- Hollow motor shaft in the shoulder drive of a robot arm. It drives the gear's cam and carries the brake disc.
- Origin: rear face of the front bearing's inner ring; plus is toward the rear.
- Bearings 25 x 37 x 7 mm at -7 to 0 and 36 to 43.
- Motor rotor: 28 mm bore, at 8 to 28.
- Gear cam: 24 mm bore, at -33.5 to -13.5, with a lip that stops on the shaft's front end.
- Rubber shaft seal for 24 mm, at -12 to -8.
- Brake disc at 45 to 60 and encoder hub at 60 to 66, both with 24 mm bores.
- A 17 mm cable tube passes through the middle and turns at another speed; they must not touch.
- Rotor, rear bearing, disc and hub go on from the rear; seal and cam from the front.
- 4.7 N m at peak, 2,670 rpm.
- 300 a year.

The cable tube sets the inside: an 18 mm bore leaves 0.5 mm all round. With 24 mm outside, the wall is 3 mm and 4.7 N m gives only 2.5 MPa, so wear and fits decide the rest.

42CrMo4 is turned, hardened and ground, because a seal lip runs on the shaft and two bearings and three pressed parts need close seats.

The diameters step up toward the middle, so the rotor and the bearings slide over the smaller seats before they reach their own. The brake disc does not: the hub's seat has the same diameter, so the disc is pressed over that too, 20.5 mm in all. The bearings pass the 24 mm ends without touching. A 31 mm collar stops the rotor, and shoulders 27.5 mm across stop both bearings. The rotor's seat is 27.94 mm, which leaves a gap for adhesive.

The front end tapers from 24 to 22 mm over 3 mm, so the seal's lip is not cut as it goes on. The cam's lip stops on that same end.

The part in OpenSCAD (millimetres):

```openscad
// Heavy rotor shaft. The brief's origin lies at z = 70.5 here; plus is toward the rear in both.

$fn = 96;

BOND_PLAY = 0.06;
PRESS = 0.04;
BEARING_PRESS = 0.01;

SHAFT_NOSE = 3;
SEAL_WEB = 1;

// The shaft, bearings, encoders and boards that the three joints of the arm have in common
shaft_d = 25;
ball_w = 7;
seal_w = 4;
tube_d = 17;
end_d = shaft_d - 1;
shoulder_d = shaft_d + 2.5;
rotor_bore = shaft_d + 3;

// Heavy joint cartridge; z runs from the shell's mouth toward its cap
screw = 4;
spline_w = 17;
cup_l = 50;
stack = 20;
winding = 7;
brake_w = 19;

z_roller = screw + 1;
z_cup = z_roller + 2;
z_gear = z_cup + cup_l;
z_nose = z_gear - spline_w - SHAFT_NOSE;
z_seal = z_gear + 1.5;
z_ball = z_seal + seal_w + SEAL_WEB;
z_wall = z_ball + ball_w;
z_stack = z_wall + 1 + winding;
z_rear_ball = z_stack + stack + winding + 1;
z_rear = z_rear_ball + 2;
z_plate = z_rear + ball_w;
z_tail = z_plate + brake_w + 2;  // the tail bearing's seat

// A turned part from (diameter, z) corners
module turned(corners) {
    rotate_extrude()
        polygon([for (c = corners) [c[0] / 2, c[1]]]);
}

// The seal goes on over the tapered nose and runs on the end diameter, which the bearings pass without touching.
module rotor_shaft() {
    back = z_tail - 0.5;
    bore = tube_d + 1;
    end = end_d + PRESS;
    seat = shaft_d + BEARING_PRESS;
    rotor = rotor_bore - BOND_PLAY;
    chamfer = 0.3;

    turned([
        [bore, z_nose],
        [end_d - 2, z_nose],
        [end, z_nose + SHAFT_NOSE],
        [end, z_ball - 0.5],
        [seat, z_ball + 0.5],
        [seat, z_wall],
        [shoulder_d, z_wall],
        [shoulder_d, z_wall + 1.5],
        [rotor_bore + 3, z_wall + 1.5],
        [rotor_bore + 3, z_stack],
        [rotor, z_stack],
        [rotor, z_stack + stack],
        [shoulder_d, z_stack + stack + 1],
        [shoulder_d, z_rear_ball],
        [seat, z_rear_ball],
        [seat, z_plate],
        [end, z_plate],
        [end, back - chamfer],
        [end - 2 * chamfer, back],
        [bore + 2 * chamfer, back],
        [bore, back - chamfer]
    ]);
}

rotor_shaft();
```
